A freezer rack is closed at each end by a wall that carries shelves inside and a pull handle outside. We need 2,000 a year.

Datum: middle of the outer face; x outward, y to the rear, z up.

1. It fits in a 0.5 mm stainless channel that ends 2 mm inward of the datum, 154.7 mm high inside, open at the front (y -69.85), with the back's inner face at y 69.35.
2. Two 3 mm pins through that back locate the wall, 6.5 mm inward of the datum, at z ±32.
3. Three shelves join the inner face, tops at z -38, 0.25 and 38.5, each with a 10 mm deep side flange.
4. Two handle lugs sit at y ±46, z 0. Each pulls outward with 50 N.
5. Boxes slide in from the front along the channel's floor and must not catch.
6. It sees -80 to 121 °C, detergent and gloved hands.

The handle's pull sets the thickness. Sheet of 1 mm is eight times as stiff in bending as the channel's 0.5 mm, and the lugs sit level with the middle shelf, which takes most of the 100 N. Stainless 304 welds to the channel and stands the cold and washing.

The blank is laser cut and folded on the brake, with 12 mm flanges at top, bottom and rear, wide enough for 3.5 mm spot welds. Over the flanges it is 154.5 mm high, 0.2 mm under the channel. The rear flange stops short of top and bottom so the folds don't meet, and has two 3 mm pilot holes for the pins.

A 1 mm step on the floor would catch a box, so the front ends of the flanges are bevelled at 25 degrees down to a 0.1 mm land. Free flange corners have 2 mm radii for gloves.

The part in FreeCAD (millimetres):

```python
"""End wall. The same at both ends; origin in the middle of the outer face, +x outward."""

from math import radians, tan
import FreeCAD as App
import Part
from FreeCAD import Vector

DEPTH, HEIGHT = 139.7, 155.7
THIN = 0.5
THICK, THICK_R = 1, 1        # sheet of end walls and lugs, which take the handle's pull, and inside radius of its folds
PLAY = 0.2                   # of walls in the shell, shelves between walls and tabs in slots
FLANGE = 12                  # weld flanges of end walls and dividers
RAMP_ANGLE, RAMP_LAND = 25, 0.1  # their front ends lead a box up from the floor
CORNER_GAP = 4               # an end wall's rear flange ends this far from top and floor
CORNER_R = 2                 # free corners that hands and boxes meet
PILOT_D, PILOT_PITCH = 3, 64  # pins hold an end wall to the back for welding
WELD_D, WELD_DENT = 3.5, 0.1
WELD_INSET, WELD_PITCH = 6.5, 63
WALL_HEIGHT = HEIGHT - 2 * THIN - PLAY
FRONT, BACK = -DEPTH / 2, DEPTH / 2 - THIN       # open side, inner face of the back
END_BACK = BACK - THICK_R - THICK                # where an end wall's flat ends
SIDES = (-1, 1)
WELD_ROW = [-WELD_PITCH, 0, WELD_PITCH]


def weld_dents(points):
    """The electrode's dents, as cylinders centred on points of a level face."""
    return [Part.makeCylinder(WELD_D / 2, 2 * WELD_DENT, p - Vector(0, 0, WELD_DENT)) for p in points]


def ramps(t, front):
    """What the lead-ins take off the front ends of a wall's two flanges, as faces at the flanges' edge."""
    face, fall = WALL_HEIGHT / 2 - t, t - RAMP_LAND
    wedges = []
    for s in SIDES:
        corners = [(front, face), (front + fall / tan(radians(RAMP_ANGLE)), face), (front, face + fall)]
        points = [Vector(-FLANGE, y, s * z) for y, z in corners]
        wedges.append(Part.Face(Part.makePolygon(points + points[:1])))
    return wedges


def block(x, y, z, radius, bends):
    """From the flanges' edge and the front to x and y, and z up and down; edges centred on the bends are rounded."""
    box = Part.makeBox(x + FLANGE, y - FRONT, 2 * z, Vector(-FLANGE, FRONT, -z))
    edges = [e for e in box.Edges if any(e.CenterOfMass.isEqual(b, 1e-4) for b in bends)]
    return box.makeFillet(radius, edges)


def channel(x, z, radius):
    """A block with its top and bottom bends rounded."""
    return block(x, END_BACK, z, radius, [Vector(x, (FRONT + END_BACK) / 2, s * z) for s in SIDES])


def angle(x, y, z, radius):
    """A block with its rear bend rounded."""
    return block(x, y, z, radius, [Vector(x, y, 0)])


# web, top and bottom flanges
inside = WALL_HEIGHT / 2 - THICK
web = channel(0, WALL_HEIGHT / 2, THICK_R + THICK).cut(channel(-THICK, inside, THICK_R))

# rear flange
rear_top = HEIGHT / 2 - CORNER_GAP
rear = angle(0, BACK, rear_top, THICK_R + THICK).cut(angle(-THICK, BACK - THICK, rear_top, THICK_R))

wall = web.fuse(rear).removeSplitter()
corners = [e for e in wall.Edges
           if abs(e.CenterOfMass.x + FLANGE) < 1e-4 and abs(e.Length - THICK) < 1e-4]
wall = wall.makeFillet(CORNER_R, corners)

cuts = [Part.makeCylinder(PILOT_D / 2, 2 * THICK, Vector(-WELD_INSET, BACK - THICK, s * PILOT_PITCH / 2), Vector(0, 1, 0))
        for s in SIDES]
cuts += [wedge.extrude(Vector(FLANGE - THICK_R - THICK, 0, 0)) for wedge in ramps(THICK, FRONT)]
for s in SIDES:
    cuts += weld_dents([Vector(-WELD_INSET, y, s * inside) for y in WELD_ROW])

result = wall.cut(cuts).removeSplitter()
Part.show(result)
```
